Carry a downward-looking camera on four rubber mounts inside a survey aircraft. All positions are from the lens axis.
- Camera: 80 mm square, standing on this part; four M4 threads at 32 mm each way in its lower face.
- Lens: 72 mm across right up to the camera's face, pointing down through this part.
- Mounts: 15 mm across with M4 studs, hanging from a deck above at 52 mm sideways and 28 mm fore and aft. Their whole lower face should be supported.
- Rated load: 5 kg. The parachute's opening gives 8 g.
- Camera and carrier go in and out together from below.
- 40 a year.

Everything that this part meets lies in one plane, so a flat plate does the job: 3 mm 6061-T6, cut by laser with all its holes in one pass.

At 8 g, 5 kg pulls with 392 N, or 196 N on each pair of mounts. The mounts stand 20 mm outside the camera's screws. The bending is 3,920 N·mm. On the line of the camera's screws, the lens hole and the screw holes leave 42 mm of the plate's length. That gives about 62 MPa, far below yield.

The plate is 120 mm wide, so the mounts' 15 mm faces lie fully on it. It is 86 mm long, a little more than the camera. The lens passes a 73 mm hole with 0.5 mm all round, and 6.5 mm of metal is left between that hole and each screw hole. The eight 4.5 mm holes leave the M4 threads some play for lining up.

The model, in CadQuery:

```python
"""Camera plate."""

import cadquery as cq

CLEAR = {4: 4.5}  # clearance holes
CAMERA = dict(body=80, lens=72, bolts=32, plate=3, mounts=(52, 28))


def corners_of(x, y):
    return [(a * x, b * y) for b in (-1, 1) for a in (-1, 1)]


result = (
    cq.Workplane("XY")
    .box(2 * CAMERA["mounts"][0] + 16, CAMERA["body"] + 6, CAMERA["plate"])
    .edges("|Z")
    .fillet(12)
    .faces(">Z")
    .workplane(origin=(0, 0, 0))
    .hole(CAMERA["lens"] + 1)
    .pushPoints(corners_of(CAMERA["bolts"], CAMERA["bolts"]) + corners_of(*CAMERA["mounts"]))
    .hole(CLEAR[4])
)
```
